This is the body of a 40 mm square, 100 W servo motor: it holds the wound stator, carries its heat forward and keeps both end plates in line, in 1,000 motors a year. Measured from its front end, the stator (34.97 mm across, 34 long) lies from 11 to 45 mm, the rear plate begins at 57.5 mm, the front plate has a 35 mm spigot 4 long, and M3 screws hold both plates at (-16.3, 16.3) and (16.3, -16.3); at the other two corners of that square run M4 mounting screws with 7 mm heads, tightened with a long key from behind. On top, a lead cover has M2.5 screws 13.6 mm left and 5.6 mm right of the centre line at 42.3 mm, three 1.3 mm cores enter just behind the winding through a rubber bush with 0.8 mm walls, and an M3 earth screw needs bare metal beside them; the reaction torque is 0.95 N m. At the rear, the encoder cover's two M3 screws, at (-16.5, 9.5) and (16.5, -9.5), come 2.1 mm through the rear plate into the frame.

The key's path makes the section: two corners are hollowed to 4.25 mm radius about the M4 screws, the other two are rounded. As this runs the whole length, a 6063 extrusion gives it without milling.

- The hollows leave 1.25 mm of wall round the 35 mm bore. A shrink fit would strain that wall, so the stator is bonded in.
- Behind the stator the bore narrows to 33.4 mm. The 0.8 mm shoulder stops the stator at 45 mm, and the rear plate's spigot fits this smaller bore. Both bores are cut in one clamping, so the end plates line up.
- Each end has two M3 threads 7.5 mm deep. The rear end also has two plain 3.4 mm holes, 3 deep, for the tips of the encoder cover's screws.
- On top, a slot of 13 x 3.4 mm takes the bush and lets the cores in side by side.
- The lead cover's left screw has 9 mm of metal under it and gets a blind hole; the right one has about 3.4 and goes through.
- A 6.5 mm spot face, 0.2 deep, is kept free of paint for the earth.

The model, in build123d:

```python
"""Motor frame. z runs backward from the front plate's front face, 5 mm ahead of the frame's front end; y is up, and x is to the right as seen from behind."""

import math
from build123d import *

EDGE, LEAD_IN = 0.3, 0.5
PITCH = {2.5: 0.45, 3: 0.5, 4: 0.7, 5: 0.8}  # ISO metric coarse
CLEARANCE = {2.5: 2.9, 3: 3.4, 4: 4.5}
DRILL_POINT = 140
THREAD_SINK = 0.2  # chamfer at a tapped mouth
MOTOR_W = 40
BOLT_PCD = 46
BOLT = BOLT_PCD / 2 / math.sqrt(2)
TIES = ((-BOLT, BOLT), (BOLT, -BOLT))
TIE_D = 3
TIE_DEPTH = 7.5
CORNER_R, HOLLOW_R, HOLLOW_FLARE, HOLLOW_EDGE_R = 3, 4.25, 15, 1.5  # two corners are round, two hollowed for the bolts
FLANGE_T = 5
FRAME_L = 57.5
FRAME_END = FLANGE_T + FRAME_L
REAR_BORE = 33.4
STATOR_D = 35
SHEET_T = 0.5
SHEETS = 68
STACK_S = 16
STACK_L = SHEETS * SHEET_T
STACK_END = STACK_S + STACK_L
COVER_WALL = 1.8
COVER_PCD = 38
COVER_SCREW_ANGLE = 150
COVER_SCREW_D = 3
TIP_ROOM = 3  # for the tips of the encoder cover's M3 screws, which come through the rear plate
CAP_X, CAP_S = -4, 47.3
CAP_SCREW_X = 9.6
CAP_SCREW_D = 2.5
CAP_SCREW_DEPTH = 4.5
LEAD_SLOT_W, LEAD_SLOT_L, LEAD_SLOT_S = 13, 3.4, 56.1
TOP_THROUGH, EARTH_THROUGH = 6, 10  # how far down the holes in the frame's top are through its wall
EARTH_X = -11.2
EARTH_S = 55
EARTH_D = 3
EARTH_SPOT_D = 6.5
EARTH_SPOT = 0.2


def polar(r, degrees):
    return r * math.cos(math.radians(degrees)), r * math.sin(math.radians(degrees))


def slope(degrees):
    return math.tan(math.radians(degrees))


def on_top(x, s, y=MOTOR_W / 2):
    """The plane on the motor's top, x from its centre line and s behind the front plate's front face."""
    return Plane((x, y, s), x_dir=(1, 0, 0), z_dir=(0, 1, 0))


COVER_SCREWS = [polar(COVER_PCD / 2, COVER_SCREW_ANGLE + a) for a in (0, 180)]


def steps(*sections):
    """The side of a stepped shaft or bore as (diameter, z) points. Each section: diameter, from, to, and the chamfers at its ends (negative in a bore)."""
    points = []
    for d, start, end, first, last in sections:
        way = math.copysign(1, end - start)
        points += [(d - 2 * first, start), (d, start + way * abs(first))] if first else [(d, start)]
        points += [(d, end - way * abs(last)), (d - 2 * last, end)] if last else [(d, end)]
    return points


def half_section(outside, inside=None):
    """The sketch that is revolved about z: what lies between two sides, or between one and the axis."""
    inside = inside or [(0, outside[0][1]), (0, outside[-1][1])]
    with BuildSketch(Plane.XZ) as section:
        with BuildLine():
            Polyline(*dict.fromkeys((d / 2, z) for d, z in [*outside, *inside[::-1]]), close=True)
        make_face()
    return section.sketch


def revolved(outside, inside=None):
    with BuildPart() as body:
        revolve(half_section(outside, inside), Axis.Z)
    return body.part


def point_of(d):
    return d / 2 / slope(DRILL_POINT / 2)


def drill_depth(d, thread):
    """The tap drill's full diameter reaches two pitches past the thread."""
    return thread + 2 * PITCH[d]


def tapped(d, thread, through=False):
    """The room of a tapped hole that goes down from the origin."""
    core, deep = d - PITCH[d], drill_depth(d, thread)
    mouth = steps((d, 0, -thread, -THREAD_SINK, 0))
    return revolved(mouth if through else [*mouth, (core, -thread), (core, -deep), (0, -deep - point_of(core))])


def rounded_polygon(corners):
    """A sketch through (x, y, radius) corners."""
    with BuildSketch() as outline:
        with BuildLine():
            Polyline(*[c[:2] for c in corners], close=True)
        make_face()
        for x, y, r in corners:
            if r:
                fillet(outline.vertices().sort_by_distance((x, y, 0))[0], r)
    return outline.sketch


def motor_corners(corner_r=CORNER_R, inset=0):
    """The motor's section, counter-clockwise: two corners round, two hollowed."""
    half, r = MOTOR_W / 2 - inset, HOLLOW_R + inset
    apex = BOLT - r / math.sin(math.radians(45 + HOLLOW_FLARE)) / math.sqrt(2)
    mouth = apex - (half - apex) * slope(HOLLOW_FLARE)
    edge_r = HOLLOW_EDGE_R - inset if inset < 1 else 0.8 + COVER_WALL - inset
    side = [(half, -half, corner_r - inset), (half, mouth, edge_r), (apex, apex, r), (mouth, half, edge_r)]
    return side + [(-x, -y, r) for x, y, r in side]


FRAME_INSIDE = steps((STATOR_D, FLANGE_T, STACK_END, -LEAD_IN, 0), (REAR_BORE, STACK_END, FRAME_END, 0, -EDGE))

with BuildPart() as frame:
    with BuildSketch(Plane.XY.offset(FLANGE_T)):
        add(rounded_polygon(motor_corners()))
    extrude(amount=FRAME_L)
    chamfer(frame.edges().group_by(Axis.Z)[0] + frame.edges().group_by(Axis.Z)[-1], EDGE)
    revolve(half_section(FRAME_INSIDE), Axis.Z, mode=Mode.SUBTRACT)
    with Locations(*[Plane((x, y, s), z_dir=(0, 0, way)) for x, y in TIES for s, way in ((FLANGE_T, -1), (FRAME_END, 1))]):
        add(tapped(TIE_D, TIE_DEPTH), mode=Mode.SUBTRACT)
    with Locations(*[(x, y, FRAME_END) for x, y in COVER_SCREWS]):
        add(revolved([(CLEARANCE[COVER_SCREW_D], 0), (CLEARANCE[COVER_SCREW_D], -TIP_ROOM), (0, -TIP_ROOM - point_of(CLEARANCE[COVER_SCREW_D]))]), mode=Mode.SUBTRACT)
    with Locations(on_top(CAP_X - CAP_SCREW_X, CAP_S)):
        add(tapped(CAP_SCREW_D, CAP_SCREW_DEPTH), mode=Mode.SUBTRACT)
    with Locations(on_top(CAP_X + CAP_SCREW_X, CAP_S)):
        add(tapped(CAP_SCREW_D, TOP_THROUGH, through=True), mode=Mode.SUBTRACT)
    with Locations(on_top(EARTH_X, EARTH_S)):
        Hole(EARTH_SPOT_D / 2, EARTH_SPOT)
        with Locations((0, 0, -EARTH_SPOT)):
            add(tapped(EARTH_D, EARTH_THROUGH, through=True), mode=Mode.SUBTRACT)
    with BuildSketch(on_top(0, LEAD_SLOT_S)):
        SlotOverall(LEAD_SLOT_W, LEAD_SLOT_L)
    extrude(amount=-TOP_THROUGH, mode=Mode.SUBTRACT)

result = frame.part
```
